Pool staff set the buoyancy of an 8.3 kg swimming robot by adding or removing equal weights in an open well under its belly.
- One weight should change the buoyancy by 40 to 50 g in water, about half a percent.
- The well is 120.6 × 52.6 mm with corners of 6.3 mm. It is 8 mm deep along the middle and about 3 mm at its long edges.
- Four M3 threads in its floor lie on 80 × 42 mm, centred.
- Two weights are normal and must stay inside the belly's outline. Up to six may be stacked.
- They lie in fresh or chlorinated water and are handled with wet hands.
- Twenty a year.

The well fixes the outline, so density and thickness have to give the step. A plate of 120 × 52 mm with four holes has 6.2 cm³ for each millimetre of thickness. In stainless steel, 1 mm weighs 49 g in air and 49 − 6 = 43 g in water, which is inside the range. Aluminium would need about 4 mm for the same effect, and two of those would stand out of the well at its edges.

I choose 316 because the shims stay wet in pool water and get scratched, so a coating would not last. They are laser-cut from 1 mm sheet, tumbled to take the edges off, and passivated.

The corners have a radius of 6 mm, and the plate has 0.3 mm of play all round. The 3.6 mm holes pass M3 screws with room for the scatter of the threads. The pattern is symmetrical, so a shim fits either way up and either way round.

CAD program (FreeCAD, mm):

```python
"""Keel shim."""

import FreeCAD as App
import Part
from FreeCAD import Vector

SIDES = (-1, 1)  # left, right
PRINTED_CLEAR = 3.6  # for M3 screws into the printed hull, ISO 273 coarse
KEEL_SHIM = (120, 52)
KEEL_CORNER = 6
KEEL_T = 1
KEEL_SCREWS = (80, 42)


def rounded(size, corner, height):
    box = Part.makeBox(size[0], size[1], height, Vector(-size[0] / 2, -size[1] / 2, 0))
    uprights = [e for e in box.Edges if e.BoundBox.ZLength > height / 2]
    return box.makeFillet(corner, uprights)


def discs(d, spots, height):
    return [Part.makeCylinder(d / 2, height, Vector(x, y, 0)) for x, y in spots]


def grid(pitch, middle=(0, 0)):
    return [(middle[0] + a * pitch[0] / 2, middle[1] + b * pitch[1] / 2) for a in SIDES for b in SIDES]


shim = rounded(KEEL_SHIM, KEEL_CORNER, KEEL_T).cut(discs(PRINTED_CLEAR, grid(KEEL_SCREWS), KEEL_T))

result = shim
Part.show(result)
```
